The rear end of a box beam on an underwater saw needs something solid inside it, so that an end plate can be bolted on. The beam is 100 mm wide and 120 mm high with 10 mm walls. Measure from its rear end, its underside and its centre line. The end plate covers the rear face and has 11 mm holes at 28 mm either side, at heights of 24 and 96 mm. Screws also come up through the deck and the beam's lower wall, at 12 mm from the end and 13 mm either side, and at 80 mm from the end and 30 mm either side. A feed screw, 115 mm to one side, pulls the end plate rearward with up to 2 kN, which puts about 2 kN in each bolt on that side. Sea water fills the beam. The saw's zinc anodes protect the end plate through these bolts and screws, so they need bare metal in their threads. Yearly need: 20.

The bolts want thread depth in two directions, which a 10 mm beam wall can't give, so the plug is a solid aluminium block. It is sawn from plate, milled to 79 x 98 mm and cut 100 mm long. That leaves 0.5 mm at each side of the beam's opening and 2 mm above, enough to slide in. The deck screws pull it down on the lower wall.

Four M10 threads, 24 mm deep, take the end plate, and four more, 22 mm deep, take the deck screws. At 2 kN a bolt they are lightly loaded.

A 50 mm bore runs through the length and takes out 0.53 kg. Its centre is 66 mm above the beam's underside, off the middle of the block. That leaves 31 mm of metal below it for the deck screws' 26.5 mm drill holes, 17 mm above and 14.5 mm at the sides. The block is anodised against the sea, with its eight threads masked so that they stay bare and carry the anodes' current.

The part in build123d (millimetres):

```python
"""Beam plug."""

from build123d import *

BEAM_H, BEAM_WALL = 120, 10
PITCH = {5: 0.8, 6: 1, 8: 1.25, 10: 1.5, 12: 1.75, 16: 2, 20: 2.5, 25: 1.5}
CENTRE_SCREWS = [(12, -13), (12, 13), *((x, y) for x in (80, 365, 665, 955) for y in (-30, 30))]
PLUG_L, PLUG_W, PLUG_BORE, PLUG_BORE_Z = 100, 79, 50, 66
PLUG_BOLTS = [(y, z) for y in (-28, 28) for z in (24, 96)]
DOWN = (Align.CENTER, Align.CENTER, Align.MAX)


def facing(point, normal):
    return Location(Plane(point, z_dir=normal))


def under(points, z):
    return [Pos(x, y, z) * Rot(180, 0, 0) for x, y in points]


def drilled(d, depth, places):
    with Locations(*places):
        Cylinder(d / 2, depth, align=DOWN, mode=Mode.SUBTRACT)


def tap_drill(size):
    return round(size - PITCH[size] - 0.01, 1)


def tapped(size, depth, places):
    """Blind threads; the drill goes three pitches deeper."""
    drilled(size, depth, places)
    drilled(tap_drill(size), depth + 3 * PITCH[size], places)


with BuildPart() as plug:
    with Locations((0, 0, BEAM_WALL)):
        Box(PLUG_L, PLUG_W, BEAM_H - 2 * BEAM_WALL - 2, align=(Align.MIN, Align.CENTER, Align.MIN))
    tapped(10, 22, under(CENTRE_SCREWS[:4], BEAM_WALL))
    drilled(PLUG_BORE, PLUG_L, [facing((0, 0, PLUG_BORE_Z), (-1, 0, 0))])
    tapped(10, 24, [facing((0, y, z), (-1, 0, 0)) for y, z in PLUG_BOLTS])

result = plug.part
```
